At the rear of the open-topped wing on a plasma cleaner's left side, a hood must cover the rear of the lift's motor and hand knob; its front stays open, because the lift moves 183 mm forward from there. With distances outward from the cabinet's side, back from its front face and up from the floor, the hood stands on the wing cover's folded rim at 912 mm: the rear rim runs from 736 to 760 back, with M5 threads at 37, 202 and 367 out and 747 back, and the side rim begins 385 out. Motor and knob reach 1064 high and 703 back, and a separate end plate, 1.5 thick with a 15 mm front lip, closes the outer end at 400 out; 40 hoods a year are built, by a works that can't pay for dies.

Foot, rear wall and roof are one piece of 1.5 mm DC01, laser cut and folded on the brake, 132 mm deep and 193 high. The roof's underside is 39.5 mm above the knob.

The roof's free front edge is turned down by 15 mm, which stiffens it and leaves 26 mm over the knob as the lift moves out. This lip stops 0.2 mm short of the end plate's own lip, so the two read as one edge.

The foot lies on the rear rim and ends in a second lip, turned down 3 mm in front of the rim, that hides its cut edge. It stops 1 mm before the side rim. Three 6.5 mm holes give the M5 screws 0.75 mm of play all round.

The outer end is left open for the welded plate: between the two lips no punch could fold it. Powder coating follows the welding.

The part in CadQuery (millimetres):

```python
"""Left hood.

The origin is 2 mm out from the cabinet's side, 628 back from its front face and 912 up, on the rim.
Outward is -X, back is +Y and up is +Z.
"""

import cadquery as cq

DEPTH = 760
SHEET = 1.5
CORNER_GAP = 0.2
BEND = 2 * SHEET
RELIEF = BEND + 0.5
WING_W = 398
RIM_SIDE = 15
RIM_BACK = 24
HOOD_Y, HOOD_H, HOOD_LIP = 628, 193, 15
HOOD_D = DEPTH - HOOD_Y
HOOD_SCREWS = [(-x, HOOD_D - 13) for x in (35, 200, 365)]

lip = HOOD_D - RIM_BACK - BEND

# Bottom rim, back and top, bent from one sheet
hood = (
    cq.Workplane("YZ")
    .moveTo(HOOD_D - RIM_BACK, 0)
    .lineTo(HOOD_D - BEND, 0)
    .tangentArcPoint((BEND, BEND))
    .lineTo(HOOD_D, HOOD_H - BEND)
    .tangentArcPoint((-BEND, BEND))
    .lineTo(RELIEF, HOOD_H)
    .lineTo(RELIEF, HOOD_H - SHEET)
    .lineTo(HOOD_D - BEND, HOOD_H - SHEET)
    .tangentArcPoint((SHEET, -SHEET))
    .lineTo(HOOD_D - SHEET, BEND)
    .tangentArcPoint((-SHEET, -SHEET))
    .lineTo(HOOD_D - RIM_BACK, SHEET)
    .close()
    .extrude(-(WING_W - SHEET))
)

# Lip turned down at the front of the top
front_lip = (
    cq.Workplane("YZ")
    .moveTo(10, HOOD_H)
    .lineTo(BEND, HOOD_H)
    .tangentArcPoint((-BEND, -BEND))
    .lineTo(0, HOOD_H - HOOD_LIP)
    .lineTo(SHEET, HOOD_H - HOOD_LIP)
    .lineTo(SHEET, HOOD_H - BEND)
    .tangentArcPoint((SHEET, SHEET))
    .lineTo(10, HOOD_H - SHEET)
    .close()
    .extrude(-(WING_W - HOOD_LIP - CORNER_GAP))
)

# Lip turned down at the front of the bottom rim
rim_lip = (
    cq.Workplane("YZ")
    .moveTo(lip, SHEET - HOOD_LIP)
    .lineTo(lip, -SHEET)
    .tangentArcPoint((SHEET, SHEET))
    .lineTo(HOOD_D - RIM_BACK / 2, 0)
    .lineTo(HOOD_D - RIM_BACK / 2, SHEET)
    .lineTo(lip + SHEET, SHEET)
    .tangentArcPoint((-BEND, -BEND))
    .lineTo(lip - SHEET, SHEET - HOOD_LIP)
    .close()
    .extrude(-(WING_W - RIM_SIDE - 1))
)

screw_holes = cq.Workplane("XY").pushPoints(HOOD_SCREWS).circle(6.5 / 2).extrude(SHEET)

result = hood.union(front_lip).union(rim_lip).cut(screw_holes)
```
